At the tip of a robot's wrist a small reducer turns the tool flange. A ring must clamp the reducer and close the gap round the turning flange against glue mist and dust (IP54). Distances run along the tool's axis from the wrist's centre.

- Housing: a Ø79 bore that ends at 122 mm, with six M3 threads on Ø71 in its floor at 102.
- The reducer's flange fills the bore from 102 to 112 and has clearance holes over the threads. It must be clamped firmly, as it passes up to 56 N m of twist. In front of the flange the reducer's body is Ø60 and ends at 123.
- The turning tool flange is Ø50 up to 136, Ø76 up to 144 and Ø80 beyond.
- Setting the zero position needs a mark for a 3 mm gauge on the outer end.
- 300 a year.

This is a turned ring, in aluminium because it sits at the far end of the arm.

It enters the housing's bore at Ø78.9 and presses on the reducer's flange at 112. Outside it widens to Ø82, but that shoulder stays 0.2 clear of the housing, so the screws clamp the reducer and nothing else. Liquid gasket round the Ø78.9 part keeps mist from getting in through that gap. Six long M3 screws pass through ring and reducer. At about 3.5 kN each they hold 6 × 3,500 × 0.15 × 0.0355 = 112 N m by friction, twice what is asked.

A 50 × 62 × 7 lip seal sits in a Ø62 bore, against a lip of Ø58, and runs on the flange's Ø50 part. In front of it the ring opens to Ø78 round the flange's Ø76 part, with 1 mm at the side and 0.5 mm at each end face. Mist has to turn two corners before it meets the seal. The screw heads are sunk in the floor of that recess, behind the flange. A 3 mm slot in the outer end is the zero mark.

The model, in build123d:

```python
"""Nose ring."""

import math
from typing import NamedTuple
from build123d import *

HAND = 150                            # wrist centre to the tool face
LEAD = 0.5                            # lead-in chamfer
PITCHES = {3: 0.5, 4: 0.7, 5: 0.8, 6: 1, 8: 1.25, 10: 1.5, 12: 1.75, 14: 1, 32: 1.5}
TAP_DRILLS = {3: 2.5, 4: 3.3, 5: 4.2, 6: 5, 8: 6.8, 10: 8.5, 12: 10.2, 14: 13, 32: 30.5}
CLEAR = {3: 3.4, 4: 4.5, 5: 5.5, 6: 6.6, 8: 9, 10: 11, 12: 13.5}
GAUGE = 6                             # width of the larger axes' zero gauge; the one for this ring is half as wide
POINT = 140                           # drill point
PX = (1, 0, 0)
PY = (0, 1, 0)
PZ = (0, 0, 1)
O = (0, 0, 0)
CUT = Mode.SUBTRACT


def on(point, up):
    """The plane through a point whose normal is up."""
    return Plane(point, x_dir=PY if abs(up[0]) > 0.99 else Vector(PX) - Vector(up) * up[0], z_dir=up)


def along(point, way, length):
    return tuple(p + w * length for p, w in zip(point, way))


def polar(radius, degrees):
    return radius * math.cos(math.radians(degrees)), radius * math.sin(math.radians(degrees))


def circle_of(centre, up, diameter, count, start=0):
    """Evenly spaced points of a bolt circle."""
    return [tuple(on(centre, up).from_local_coords(polar(diameter / 2, start + 360 * k / count))) for k in range(count)]


def broken(profile):
    """The corners (d, z) of a turned section as (r, z); a third number chamfers that corner."""
    corners, out = [Vector(p[0] / 2, p[1]) for p in profile], []
    for k, (p, here) in enumerate(zip(profile, corners)):
        sides = [corners[k - 1], corners[(k + 1) % len(corners)]]
        out += [here + (s - here).normalized() * p[2] for s in sides] if len(p) > 2 else [here]
    return [(round(p.X, 4), round(p.Y, 4)) for p in out]


def turned(profile, point=O, up=PZ):
    """The solid of a turned section."""
    section = Face(Wire.make_polygon([(r, 0, z) for r, z in broken(profile)]))
    return Solid.revolve(section, 360, Axis.Z).transform_shape(on(point, up).reverse_transform)


def hull(circles, plane=Plane.XY):
    """The taut outline round circles (x, y, r), given anticlockwise."""
    pairs = list(zip(circles, circles[1:] + circles[:1]))
    normals = [math.degrees(math.atan2(b[1] - a[1], b[0] - a[0]) - math.acos((a[2] - b[2]) / math.dist(a[:2], b[:2]))) for a, b in pairs]
    spot = lambda c, angle: plane.from_local_coords(Vector(c[:2]) + Vector(polar(c[2], angle)))
    edges = []
    for k, (a, b) in enumerate(pairs):
        start, end = normals[k - 1], normals[k]
        edges.append(Edge.make_three_point_arc(spot(a, start), spot(a, start + (end - start) % 360 / 2), spot(a, end)))
        edges.append(Edge.make_line(spot(a, end), spot(b, end)))
    return Wire(edges)


class Holes(NamedTuple):
    """Equal holes from their mouths down. kind: drill, ream, tap, or spot for a flat bottom; sink: a countersink's diameter."""
    mouths: list
    up: tuple
    d: float
    depth: float
    kind: str = "drill"
    through: bool = False
    sink: float = 0
    above: float = 0.5
    point: float = POINT

    @property
    def drill(self):
        return {"tap": TAP_DRILLS.get(self.d), "ream": round(self.d - 0.2, 1)}.get(self.kind, self.d)

    @property
    def drilled(self):
        """The depth of the drill's full diameter."""
        return self.depth + {"tap": 2 * PITCHES.get(self.d, 0), "ream": 1}.get(self.kind, 0)

    def solids(self):
        cone = self.drill / 2 / math.tan(math.radians(self.point / 2))
        if self.through or self.kind == "spot":
            bottom = [(0, -self.depth), (self.d, -self.depth)]
        elif self.kind == "drill":
            bottom = [(0, -self.depth - cone), (self.d, -self.depth)]
        else:
            bottom = [(0, -self.drilled - cone), (self.drill, -self.drilled), (self.drill, -self.depth), (self.d, -self.depth)]
        top = [(self.d, (self.d - self.sink) / 2), (self.sink, 0), (self.sink, self.above)] if self.sink else [(self.d, self.above)]
        return [turned([*bottom, *top, (0, self.above)], mouth, self.up) for mouth in self.mouths]


class Notch(NamedTuple):
    """A round-ended slot that runs out from its mouth: a zero mark, a keyway, or a dowel's slot."""
    mouth: tuple
    up: tuple
    out: tuple
    depth: float
    long: float = 5
    wide: float = GAUGE

    def solids(self):
        floor = Plane(along(self.mouth, self.up, -self.depth), x_dir=self.out, z_dir=self.up)
        return [Solid.extrude(Face(hull([(x, 0, self.wide / 2) for x in (0, self.long)], floor)), Vector(self.up) * self.depth)]


def clearance(mouths, up, screw, depth, **more):
    return Holes(mouths, up, CLEAR[screw], depth, through=True, **more)


def machine(cuts):
    """Takes the machined features off the piece that is being built."""
    for cut in cuts.values():
        add(cut.solids(), mode=CUT)


J6_CASE = 102
J6_FLANGE = 10
J6_CASE_PILOT = 79
J6_CASE_BOLTS = (71, 6)
WRIST_NOSE_END = 122
RIM_BACK, FLANGE_BACK, FLANGE_BOSS = HAND - 6, HAND - 14, 76                                # the flange's boss runs inside the nose ring
RING_END, RING_FLOOR, NOSE_SEAL = RIM_BACK - 0.5, FLANGE_BACK - 0.5, FLANGE_BACK - 8
NOSE_RING = [(62, J6_CASE + J6_FLANGE, LEAD), (J6_CASE_PILOT - 0.1, J6_CASE + J6_FLANGE, 0.3), (J6_CASE_PILOT - 0.1, WRIST_NOSE_END + 0.2),
             (82, WRIST_NOSE_END + 0.2), (82, RING_END, LEAD), (FLANGE_BOSS + 2, RING_END, 0.3), (FLANGE_BOSS + 2, RING_FLOOR),
             (62, RING_FLOOR, LEAD), (62, NOSE_SEAL), (58, NOSE_SEAL), (58, NOSE_SEAL - 3), (62, NOSE_SEAL - 3)]
NOSE_RING_CUTS = {
    "heads": Holes(circle_of((0, 0, RING_FLOOR), PZ, *J6_CASE_BOLTS), PZ, 6, 6.5, "spot"),
    "screws": clearance(circle_of((0, 0, RING_FLOOR - 6.5), PZ, *J6_CASE_BOLTS), PZ, 3, 18),
    "zero mark": Notch((39, 0, RING_END), PZ, PX, 3, wide=GAUGE / 2),
}
profile = NOSE_RING
cuts = NOSE_RING_CUTS

with BuildPart() as piece:
    with BuildSketch(Plane.XZ):
        with BuildLine():
            Polyline(*broken(profile), close=True)
        make_face()
    revolve(axis=Axis.Z)
    machine(cuts or {})

result = piece.part
```
